The front hood of a bench instrument surrounds a tilting keypad panel. Datum: bench level on the cabinet's centreline, 30 mm ahead of the hood's rear plane; x right, y back, z up, in mm.

- The panel's frame is 204 mm wide and 119.7 mm high at its face, and 24 mm deep. All four sides spread by 1° towards its back, which is thus 0.4 mm larger all round. Its front edges are rounded to 2 mm, and it leans back 15.6°. The middle of its keypad's lower edge is at (33.5, -36.4, 291.2), 3.3 mm above the frame's edge. It swings out by its lower edge, which a finger must be able to catch; a notch 20 mm wide in the frame's underside, 3.5 mm behind its face, takes the fingertip. It swings by 40°, about an axis 5.7 mm below the frame's top and 7 mm behind its face.
- A metal back stands at y = 28.5 to 30. Its flanges take M3 screws from the sides at y = 21: z = 362 and 392 on the left, 315 and 392 on the right.
- The door below ends at z = 252.
- A moving arm passes through the left side behind y = 0, up to z = 291.
- The cabinet is 292 mm wide.
- Knocks and acid splashes; 800 a year.

The hood has sloping faces, rounded edges and a large window, so I mould it in flame-retardant ABS, with 3 mm walls. It is drawn forward, and the open back lets the core out. The four screw holes lie across the draw, and are drilled in a jig afterwards instead of paying for slides.

The window is 206.4 x 126.4 mm. At rest it leaves about 1 mm beside the panel's frame and about 3 mm below it. The swing sets its height: the frame's rear edge passes the window's lower edge with 1.4 mm to spare, and at 40° the frame's top clears the upper edge by 1.2 mm. A window 1 mm shorter at each end would leave only 0.4 and 0.2 mm. Two mouldings of this size can stray by more, so the panel might rub. A rounded hollow under the window lets a finger get behind the frame's lower edge.

The lower rim lies at z = 255, 3 mm above the door. The left wall is cut away behind y = 0 for the arm.

The mould shuts along the lower edges of the side walls, so inside they flare by 3° over the last 10 mm. This thins the right rear corner to 1.1 mm, a weak spot that I accept.

The model, in FreeCAD:

```python
"""Panel housing."""

import math

import FreeCAD as App
import Part
from FreeCAD import Vector

SIDES = (-1, 1)
CLEAR = {3: 3.4, 4: 4.5, 5: 5.5}
WALL = 3
DRAFT = 1
SHUT_OFF = 3  # the lean of edges along which a mould's halves shut on each other
TIGHT_R = 1
ROOF_Z = 293
BROW_Y = -27.5
PANEL_AT = (33.5, -36.4, 291.2)
PANEL_LEAN = 15.6
HOUSING_Z, HOUSING_BACK, HOUSING_FACE, CREASE_Z = (255, 411), 30, -5.5, 279
HOUSING_LEFT, HOUSING_RIGHT = (-84, -74.5), (146.3, 141.5)
FLARE_H = 10
HOUSING_SCREWS, HOUSING_SCREW_Y = [(-1, 362), (-1, 392), (1, 315), (1, 392)], 21  # side and z
OPENING_HALF, OPENING_V = 103.2, (-6.4, 120)  # the swinging panel clears the lower edge by 1.4 and the upper one by 1.2
SCOOP_V = -20.4


def sin(degrees):
    return math.sin(math.radians(degrees))


def cos(degrees):
    return math.cos(math.radians(degrees))


def tan(degrees):
    return math.tan(math.radians(degrees))


def block(x, y, z):
    return Part.makeBox(x[1] - x[0], y[1] - y[0], z[1] - z[0], Vector(x[0], y[0], z[0]))


def trim(shape, point, normal, inset=0):
    """Cuts away all that lies beyond a plane, or beyond one that lies so far inside it."""
    normal = Vector(normal).normalize()
    beyond = Part.makeBox(1000, 1000, 1000, Vector(-500, -500, 0))
    beyond.Placement = App.Placement(point - normal * inset, App.Rotation(Vector(0, 0, 1), normal))
    return shape.cut(beyond)


PANEL = App.Placement(Vector(*PANEL_AT), App.Rotation(Vector(1, 0, 0), 90 - PANEL_LEAN))
PANEL_UP = PANEL.Rotation.multVec(Vector(0, 1, 0))
PANEL_OUT = PANEL.Rotation.multVec(Vector(0, 0, 1))


def on_panel(u, v, w):
    return PANEL.multVec(Vector(u, v, w))


def housing_side(side):
    """A point on the panel housing's left or right wall, and the way out of it."""
    low, high = HOUSING_LEFT if side < 0 else HOUSING_RIGHT
    out = Vector(side, -tan(DRAFT), side * (low - high) / (HOUSING_Z[1] - HOUSING_Z[0])).normalize()
    return Vector(low, 0, HOUSING_Z[0]), out


def on_housing_side(side, y, z, inset=0):
    point, out = housing_side(side)
    point = point - out * inset
    return Vector(point.x - (out.y * (y - point.y) + out.z * (z - point.z)) / out.x, y, z)


def scoop(inset=0):
    """The finger recess under the panel, as a slanted round."""
    slope, r = 35, 14
    start = on_panel(0, SCOOP_V + r * sin(slope), HOUSING_FACE + r * cos(slope))
    way = PANEL_UP * cos(slope) - PANEL_OUT * sin(slope)
    dent = Part.makeCylinder(r + inset, 60, start - way * 20, way)
    return trim(dent, on_panel(0, OPENING_V[0] + 1, 0), PANEL_UP)


def housing_body(inset=0):
    crease = on_panel(0, 0, HOUSING_FACE)
    crease = crease + PANEL_UP * ((CREASE_Z - crease.z) / PANEL_UP.z)
    chin = Vector(0, BROW_Y, HOUSING_Z[0]) - Vector(0, crease.y, crease.z)
    body = block((-120, 180), (-60, HOUSING_BACK + inset), (HOUSING_Z[0] - 10, 430))
    for side in SIDES:
        point, out = housing_side(side)
        body = trim(body, point, out, inset)
    body = trim(body, Vector(0, 10, HOUSING_Z[1]), Vector(0, -tan(DRAFT), 1), inset)
    body = trim(body, crease, PANEL_OUT, inset)
    body = trim(body, crease, Vector(0, chin.z, -chin.y), inset)
    edges = [e for e in body.Edges
             if e.CenterOfMass.y < HOUSING_BACK - 1
             and e.CenterOfMass.z > HOUSING_Z[0]
             and abs(e.CenterOfMass.z - CREASE_Z) > 1]
    body = body.makeFillet(TIGHT_R if inset else 2, edges)
    if not inset:
        body = trim(body, Vector(0, BROW_Y, HOUSING_Z[0]), Vector(0, -tan(0.6), -1))
    return body.cut(scoop(inset))


def head_room():  # the moving arm passes here, through the left wall
    x = HOUSING_LEFT[0] - 5
    points = [(0, HOUSING_Z[0] - 10), (40, HOUSING_Z[0] - 10),
              (40, ROOF_Z - 1 + 40 * tan(SHUT_OFF + DRAFT)), (0, ROOF_Z - 1)]
    profile = Part.makePolygon([Vector(x, y, z) for y, z in points + points[:1]])
    room = Part.Face(profile).extrude(Vector(15, 0, 0))
    corner = [e for e in room.Edges
              if abs(e.CenterOfMass.y) < 0.01 and abs(e.CenterOfMass.z - (ROOF_Z - 1)) < 0.01]
    return room.makeFillet(3, corner)


def rim_flare(side):
    """The inside of a side wall flares towards its lower edge, so that this edge leans where the mould shuts along it."""
    front, back = BROW_Y + 2 * WALL, HOUSING_BACK if side > 0 else 0
    tip = on_housing_side(side, front, HOUSING_Z[0], WALL)
    top = on_housing_side(side, back, HOUSING_Z[0] + FLARE_H, WALL)
    heel = tip + Vector(side * tan(SHUT_OFF), 1, 0) * (back - front)
    flare = block((tip.x - 8, tip.x + 8), (front, HOUSING_BACK + WALL), (HOUSING_Z[0] - 10, HOUSING_Z[0] + 3 * FLARE_H))
    return trim(flare, tip, (heel - tip).cross(top - tip) * side)


def housing_hollow():
    hollow = housing_body(WALL)
    return hollow.multiFuse([rim_flare(side) for side in SIDES] + [head_room()]).removeSplitter()


def housing_shell():
    opening = block((-OPENING_HALF, OPENING_HALF), OPENING_V, (-22, 0))
    opening = opening.makeFillet(2, [e for e in opening.Edges if e.BoundBox.ZLength > 1])
    opening.Placement = PANEL
    return housing_body().cut(housing_hollow()).cut(opening)


housing = housing_shell()
for side, z in HOUSING_SCREWS:
    out = housing_side(side)[1]
    start = on_housing_side(side, HOUSING_SCREW_Y, z, -1)
    housing = housing.cut(Part.makeCylinder(CLEAR[3] / 2, WALL + 2, start, out * -1))

result = housing.removeSplitter()
Part.show(result)
```
